- Holds one screened cable with a 2.8 mm jacket at the front of a piezo stage, so that a tug does not reach the soldered cores.
- Datum: centre of the underside; x across, y towards the inside, z up.
- It lies on a circuit board 15.5 mm wide and 0.8 mm thick. Three boards and three clamps alternate in one pile, under two common M2 cap screws at x ±5, y 0. The screws are 16 mm long and thread into the 3 mm aluminium flange under the pile. Heads are 3.8 mm across and 2 mm high.
- The pile leaves through an opening 17 mm wide and 18 mm high.
- The cable runs along y, on the board.
- Earth from the cable screens passes through the pile by contact.
- Room air; 900 a year, all alike.

Three clamps and three 0.8 mm boards must fit in 18 mm, so each clamp may be 5.2 mm high at most. It is 5 mm, and the pile comes to 17.4 mm.

The cable lies in an open notch 3 mm wide and 3 mm high. Over the last 1.5 mm at the inner end the roof steps down to 2.3 mm, which squeezes the 2.8 mm jacket by 0.5 mm against the board. The grip comes from the same screws that hold the pile.

Counterbores 3.8 mm deep sink the heads and leave 1.2 mm beneath them. They are deeper than the heads need, so that the 16 mm screws reach 16 - (17.4 - 3.8) = 2.4 mm into the flange; at 2 mm deep it would be only 0.6 mm. Only the top clamp uses them, but having them in all three keeps one part. Between notch and counterbore 1.4 mm of metal remains.

303 stainless mills easily and needs no insulating coat, so its faces carry the earth connection. An open notch can be milled straight from below.

CAD program (CadQuery, mm):

```python
"""Cable clamp."""

import cadquery as cq

M2_CLEAR = 2.2
M2_CBORE = 4.2
CLAMP_L, CLAMP_W, CLAMP_H, CABLE_NOTCH = 15.5, 5, 5, 3
GRIP_H = 2.3
GRIP_L = 1.5
GRIP_R = 1.3
CLAMP_HOLES = [(-5, 0), (5, 0)]
CLAMP_CBORE = 3.8
ON_FLOOR = (True, True, False)

notch = cq.Workplane("XY").box(CABLE_NOTCH, CLAMP_W, GRIP_H, centered=ON_FLOOR)
grip = (
    cq.Workplane("XY")
    .box(CABLE_NOTCH, CLAMP_W, CABLE_NOTCH, centered=ON_FLOOR)
    .edges("|Z")
    .fillet(GRIP_R)
    .translate((0, -GRIP_L, 0))
)

clamp = (
    cq.Workplane("XY")
    .box(CLAMP_L, CLAMP_W, CLAMP_H, centered=ON_FLOOR)
    .cut(notch)
    .cut(grip)
    .faces(">Z")
    .workplane(origin=(0, 0, CLAMP_H))
    .pushPoints(CLAMP_HOLES)
    .cboreHole(M2_CLEAR, M2_CBORE, CLAMP_CBORE)
)

result = clamp
```
